- Carries one pair of sawhorse legs, and swings them 97 degrees from standing to folded under the beam.
- Datum: the fold axis. Standing, the bracket leans 6 degrees, legs outward.
- Beam: a channel, 116.2 mm inside, its underside 16.6 mm above the axis. It must stop the bracket in the standing position. Its inside corners are rounded from 55 mm off the middle. Level with the ears, a 3 mm catch plate on each flange's inside begins 13.5 mm inside the axis.
- Pivots: an M6 screw from each side, its 10 mm shoulder tight on the bracket, in a 10 mm square weld nut. A disc spring under its head presses the flange on the ear.
- Legs: 25.4 mm square tubes, centred 4 mm outside the axis, on M8 bolts 29 mm either side of the middle. They swing 13 degrees out and 15 in.
- A 2.66 mm plate behind the legs, 8.7 mm inside the axis, needs its 8 mm high ends located.
- Load: 735 N upward, and up to 63 N m swinging the legs outward if the horse's feet slide freely; one and a half times for proof.
- 100,000 a year, painted.

One pressing does it: a front plate that the legs lie against, and two ears for the pivots. I choose S700MC, 2.66 mm thick, from a progressive die, with both ears formed at one station, which overbends them for this steel's greater springback.

It is 115.6 mm wide, 0.3 mm short of each flange, to leave room for paint. The ears are rounded to 12 mm about the axis so that they turn freely under the beam. Their 6.6 mm holes pass the thread but not the 10 mm shoulder, which clamps on the ear. An 8.5 mm slot in each ear takes the end of the rear plate.

The stop is the plate's top edge, 14.7 mm above the axis. Only two lands touch, 8 mm long at the ends of the flat and running on 35 degrees round the bends. They stay clear of the beam's rounded corners. At 63 N m, 17.7 mm out, they press with about 3.6 kN. An 80 mm wide apron reaches 21.5 mm below the axis and backs the legs. In S355 I would expect the bracket to yield at those 63 N m, and so to miss the proof load of 95 N m by at least a third. S700MC yields at 700 MPa instead of 355, which lifts the 63 N m to about 124, and it takes the 4 mm bends. A sample must still hold 95 N m without lasting set; until one has, the horse is not for ice.

The part in FreeCAD (millimetres):

```python
"""Leg bracket. Origin on the fold axis; the legs lie against the inside of the front plate."""

from math import cos, radians, sin
import FreeCAD as App
import Part
from FreeCAD import Vector

BEAM_W = 120
BEAM_T = 1.9
PIVOT_DROP = 18.5
EAR_GAP = 0.3  # for the coats and to put the bracket in; the spring closes what is left
M6_HOLE = 6.6
RAKE = 6
BOLT_X, LEG_OFFSET = 29, 4  # leg bolts: from the middle; leg axis: outside the fold axis
M8_HOLE = 8.5
BRACKET_T, BRACKET_R = 2.66, 4  # S700MC: its bends need a radius of 1.5 times the thickness
APRON_W, APRON_DROP, BRACKET_CORNER = 80, 21.5, 2
EAR_R = 12
LAND_L, LAND_ARC = 8, 35  # two lands bear under the beam, beside its bend radius; degrees that they run on round the bend
TENON_H, TENON_PLAY = 8, 0.5  # the ends of the plate behind the legs lie in slots of the ears
TUBE = 25.4
FLANGE_IN = BEAM_W / 2 - BEAM_T
BRACKET_W = 2 * (FLANGE_IN - EAR_GAP)
BRACKET_OUT = LEG_OFFSET + TUBE / 2 + BRACKET_T
BACK_Y = TUBE / 2 - LEG_OFFSET
STOP_H = (PIVOT_DROP - BEAM_T - BRACKET_OUT * sin(radians(RAKE))) / cos(radians(RAKE))


def bracket_ear():
    """Side view of the bracket's ears, about the fold axis."""
    front = -BRACKET_OUT - 1  # clear of the bend
    outline = Part.makePolygon([
        Vector(0, EAR_R * 0, EAR_R), Vector(0, front, EAR_R), Vector(0, front, -EAR_R), Vector(0, 0, -EAR_R),
    ])
    end = Part.Arc(Vector(0, 0, -EAR_R), Vector(0, EAR_R, 0), Vector(0, 0, EAR_R)).toShape()
    ear = Part.Face(Part.Wire(outline.Edges + [end])).extrude(Vector(BRACKET_W, 0, 0))
    hole = Part.makeCylinder(M6_HOLE / 2, BRACKET_W, Vector(0, 0, 0), Vector(1, 0, 0))
    slot_h = TENON_H + TENON_PLAY
    slot = Part.makeBox(BRACKET_W, EAR_R, slot_h, Vector(0, BACK_Y - 0.5, -slot_h / 2))
    return ear.cut(hole).cut(slot)


def bracket_front():
    """The flat between the two bends."""
    x = BRACKET_W / 2 - BRACKET_T - BRACKET_R
    a = APRON_W / 2
    points = [
        (-x, -EAR_R), (-a, -EAR_R), (-a, -APRON_DROP), (a, -APRON_DROP), (a, -EAR_R), (x, -EAR_R),
        (x, STOP_H), (x - LAND_L, STOP_H), (x - 1.5 * LAND_L, STOP_H - 0.6),
        (1.5 * LAND_L - x, STOP_H - 0.6), (LAND_L - x, STOP_H), (-x, STOP_H), (-x, -EAR_R),
    ]
    outline = Part.makePolygon([Vector(px, -BRACKET_OUT, pz) for px, pz in points])
    flat = Part.Face(outline).extrude(Vector(0, BRACKET_T, 0))
    corners = [
        e for e in flat.Edges
        if abs(abs(e.CenterOfMass.x) - a) < 1e-6 and abs(e.Length - BRACKET_T) < 1e-6
    ]
    flat = flat.makeFillet(BRACKET_CORNER, corners)
    for bolt_x in (-BOLT_X, BOLT_X):
        flat = flat.cut(Part.makeCylinder(
            M8_HOLE / 2, BRACKET_T + 2, Vector(bolt_x, -BRACKET_OUT - 1, 0), Vector(0, 1, 0)
        ))
    return flat


bend = BRACKET_T + BRACKET_R


def bend_point(r, angle, z=0):
    """Point on the right bend, in degrees round from the front."""
    a = radians(angle)
    return Vector(BRACKET_W / 2 - bend + r * sin(a), bend - BRACKET_OUT - r * cos(a), z)


# bent strip, up to the height of the lands
z = -PIVOT_DROP
outer = Part.Arc(bend_point(bend, 0, z), bend_point(bend, 45, z), bend_point(bend, 90, z)).toShape()
leg = Part.makePolygon([
    bend_point(bend, 90, z),
    Vector(BRACKET_W / 2, EAR_R, z),
    Vector(BRACKET_W / 2 - BRACKET_T, EAR_R, z),
    bend_point(BRACKET_R, 90, z),
])
inner = Part.Arc(
    bend_point(BRACKET_R, 90, z), bend_point(BRACKET_R, 45, z), bend_point(BRACKET_R, 0, z)
).toShape()
close = Part.LineSegment(bend_point(BRACKET_R, 0, z), bend_point(bend, 0, z)).toShape()
strip = Part.Face(Part.Wire([outer] + leg.Edges + [inner, close])).extrude(Vector(0, 0, STOP_H - z))

# the land stands above the ear only in this sector of the bend
land = Part.Face(Part.makePolygon([
    bend_point(0, 0), bend_point(2 * bend, -LAND_ARC), bend_point(2 * bend, LAND_ARC), bend_point(0, 0),
])).extrude(Vector(0, 0, PIVOT_DROP))
side = strip.common(bracket_ear().fuse(land))

result = bracket_front().multiFuse([side, side.mirror(Vector(0, 0, 0), Vector(1, 0, 0))]).removeSplitter()
Part.show(result)
```
